Design the part that lets an operator set a mask aligner for wafers of different thickness. A knob turns it, and it moves a bronze wedge under the lifting beam.

The datum is the front face of the stage housing. The housing's wall is 10 mm thick, with a 6.0 mm hole. Behind it the wedge carries an M6 x 0.5 nut thread, 8 mm long. The nut's front face travels from 14.5 to 30.5 mm behind the datum. The column stops it at the rear; this part must stop it at the front.

The knob has a 6 mm bore and a 22 mm rim, and stands 0.1 to 11 mm before the datum, with an M3 set screw at 6 mm. At assembly the part is already in the wedge when the housing slides rearward over it, so it may reach no more than 11 mm before the datum.

A careless hand puts 50 N on the knob's rim, or 0.55 N m. We need 100 a year, for a clean room.

The housing comes on from the front, so everything thicker than its 6 mm hole must lie behind the wall. That puts the collar inside and leaves a plain 5.97 mm journal for the wall and the knob.

The collar is 11 mm across. Its front face runs 0.05 mm behind the wall and, with the knob, holds the spindle endwise. Its rear face lies at 14.5 mm and stops the nut. A relief 1 mm long, 5.3 mm in diameter, ends the thread there, so the nut can run right up to the collar. The thread reaches 38 mm back; with the wedge fully rearward, about 7 mm of the nut is still engaged.

The relief is the weakest section. At 0.55 N m it sees 550/29.2 = 19 MPa of shear.

A flat 0.5 mm deep takes the knob's set screw and keeps its burr below the journal, so the knob comes off again. The spindle is turned from both ends in 303 stainless, which needs no plating on so fine a thread.

The model, in build123d:

```python
"""Thickness spindle. From the stage's front face, z outward. The collar runs behind the wall and stops the wedge."""

import math
from build123d import *

PLAY = 0.05  # running clearance between the collar and the wall
STAGE_HALF = (70, 75)
STAGE_ROOM = (62, 65)
WEDGE_NUT_Y = (-47, -39)
THICKNESS_PITCH = 0.5
THICKNESS_TURNS = (-27, 5)
THICKNESS_COLLAR = -STAGE_HALF[1] - WEDGE_NUT_Y[0] - THICKNESS_TURNS[0] * THICKNESS_PITCH
RIGHT = (1, 0, 0)
REAR = (0, 1, 0)
UP = (0, 0, 1)
CUT = Mode.SUBTRACT


def both(half):
    return (-half, half)


def section_plane(axis, at):
    """Sections along X are drawn in (y, z), along Y in (x, z), along Z in (x, y)."""
    return {"X": Plane.YZ.offset(at), "Y": Plane.XZ.offset(-at), "Z": Plane.XY.offset(at)}[axis]


def outline(corners, mode=Mode.ADD):
    """A polygon in the open sketch; a third number rounds that corner."""
    with BuildSketch() as shape:
        with BuildLine():
            Polyline(*[tuple(c[:2]) for c in corners], close=True)
        make_face()
        for u, v, radius in [c for c in corners if len(c) == 3 and c[2]]:
            fillet(shape.vertices().sort_by_distance((u, v, 0))[0], radius)
    add(shape.sketch, mode=mode)


def prism(axis, corners, span, mode=Mode.ADD):
    with BuildSketch(section_plane(axis, min(span))) as section:
        outline(corners)
    extrude(section.sketch, amount=abs(span[1] - span[0]), dir={"X": RIGHT, "Y": REAR, "Z": UP}[axis], mode=mode)


def block(x, y, z, mode=Mode.ADD, r=0, axis="Z"):
    """A block or pocket, its corners along the axis rounded by r."""
    u, v, span = {"X": (y, z, x), "Y": (x, z, y), "Z": (x, y, z)}[axis]
    prism(axis, [(u[0], v[0], r), (u[1], v[0], r), (u[1], v[1], r), (u[0], v[1], r)], span, mode)


def turned(*profile, mode=Mode.ADD):
    """A profile of (diameter, z), revolved about Z."""
    with BuildSketch(Plane.XZ) as section:
        outline([(c[0] / 2, *c[1:]) for c in profile])
    revolve(section.sketch, Axis.Z, mode=mode)


def stud(d, pitch, tip, shoulder):
    """The profile of a male thread, from its chamfered tip to the relief under its shoulder."""
    step, root = math.copysign(pitch, shoulder - tip), d - 1.4 * pitch
    return [(root, tip), (d, tip + 0.7 * step), (d, shoulder - 2 * step), (root, shoulder - 2 * step), (root, shoulder)]


wall, collar = STAGE_HALF[1] - STAGE_ROOM[1], THICKNESS_COLLAR
with BuildPart() as spindle:
    turned((0, -38), *stud(6, THICKNESS_PITCH, -38, collar), (11, collar), (11, -wall - PLAY), (5.97, -wall - PLAY), (5.97, 9.5), (5, 10), (0, 10))
    block(both(3), (-3, -2.5), (3, 10), CUT)

result = spindle.part
```
